Three hinges carry the rear edge of a hamper's swing-up floor, so plan on 150,000 a year.

Datum: the centre of the rear wall's bottom rail, 4 mm wire. The hinge is fixed to the underside of that rail. The floor's edge, also 4 mm wire, turns by hand through 91 degrees on a parallel axis 10 mm in front and 0.2 mm above.

The floor's edge is part of a closed frame, so it cannot be slid in endwise. Along it, the outer hinges have 30.5 mm between a cross member and the frame's corner bend, and the middle one has 27.5 mm between two struts, which it locates sideways to within 1.5 mm each way.

Laundry heaped at one side can put 60 N on one outer hinge. Wires and hinge have 80 microns of coat, against damp.

A closed frame has to be laid in from above, so the hinge is a strip that is shut afterwards. It starts as an L of 1 mm DC01. Its flat leaf is resistance welded under the rail, the panel is coated, the floor's edge is laid on the leaf, and the upright leg is curled over it.

The curl covers 300 degrees round a 4.7 mm bore, which leaves about 0.4 mm of play between the coats. The leaf extends 12 mm from the pivot, so it passes under the whole 4 mm rail and gives the weld its full seat.

A length of 25 mm fits both spaces. In the middle it leaves 1.25 mm each side, which locates the floor.

The leaf is bent by 60 N at 10 mm: 600 / 4.17 = 144 MPa over that length. The softest DC01 yields at about that stress, so the one-sided load needs a test.

CAD program (FreeCAD, mm):

```python
"""Floor hinge. A leaf that is welded under the rear rail. The floor frame lies on it, and its end is curled over.

The origin is on the floor's pivot, not at the rail: Z runs along the pivot, +X is up and +Y points back to the rail.
"""

import FreeCAD as App
import Part
from FreeCAD import Vector

FRAME_D = 4
STRIP_T = 1
HINGE_PLAY = 0.7  # 0.4 is left between the coats
SLEEVE_BORE = FRAME_D + HINGE_PLAY
SLEEVE_R = SLEEVE_BORE / 2 + STRIP_T
SLEEVE_L = 25
LEAF_L = 12
LEAF_CURL = 300  # degrees

base = Vector(0, 0, -SLEEVE_L / 2)
axis = Vector(0, 0, 1)

curl = Part.makeCylinder(SLEEVE_R, SLEEVE_L, base, axis, LEAF_CURL)
curl = curl.cut(Part.makeCylinder(SLEEVE_BORE / 2, SLEEVE_L, base, axis))
curl = curl.rotated(Vector(0, 0, 0), axis, 180)

leaf = Part.makeBox(STRIP_T, LEAF_L, SLEEVE_L, Vector(-SLEEVE_R, 0, -SLEEVE_L / 2))

hinge = curl.fuse(leaf).removeSplitter()

result = hinge
Part.show(result)
```
